Three M8 bolts in a biosafety cabinet press its air plenum down on a filter or raise it for a filter change, and each turns captive in a support on the liner's wall, with a head 13 mm across flats above and a nut below. The bolt's axis stands 36 mm from the wall; two upright ribs, 3 mm thick and 26 mm apart on centres, stand on the support astride the bolt, run from the wall to 14 mm beyond the axis, and carry the load up the wall. One bolt works alone on its side and takes half the clamping force, an estimated 925 N still to be tested; the supports sit in used air, are exposed to decontamination gas, and number 6,000 a year.

With the ribs taking the moment to the wall, this part only has to bridge the 23 mm between them. A flat plate does that, so it is laser-cut from 3 mm 304 stainless and welded, with no bend.

The plate is 50 x 38 mm. Its length follows the ribs, from the wall to 14 mm past the bolt, and its width leaves 4.5 mm outside each rib for the weld. The 9 mm hole lets an M8 bolt turn freely, while head and nut bear on the plate round it.

Across the hole 41 mm of width is left. The worst bolt gives 925 x 23 / 4 = 5,300 N·mm over 41 x 3² / 6 = 61.5 mm³, about 86 MPa, well under the 205 MPa yield. In 2 mm sheet the same sum gives about 195 MPa, which leaves hardly any margin.

The part in CadQuery (millimetres):

```python
"""Lift bracket."""

import cadquery as cq

PLATE = 3
BRACKET_REACH = 36

result = (
    cq.Workplane("XY")
    .box(14 + BRACKET_REACH, 38, PLATE, centered=False)
    .translate((-14, -19, 0))
    .cut(cq.Workplane("XY").circle(9 / 2).extrude(PLATE))
)
```
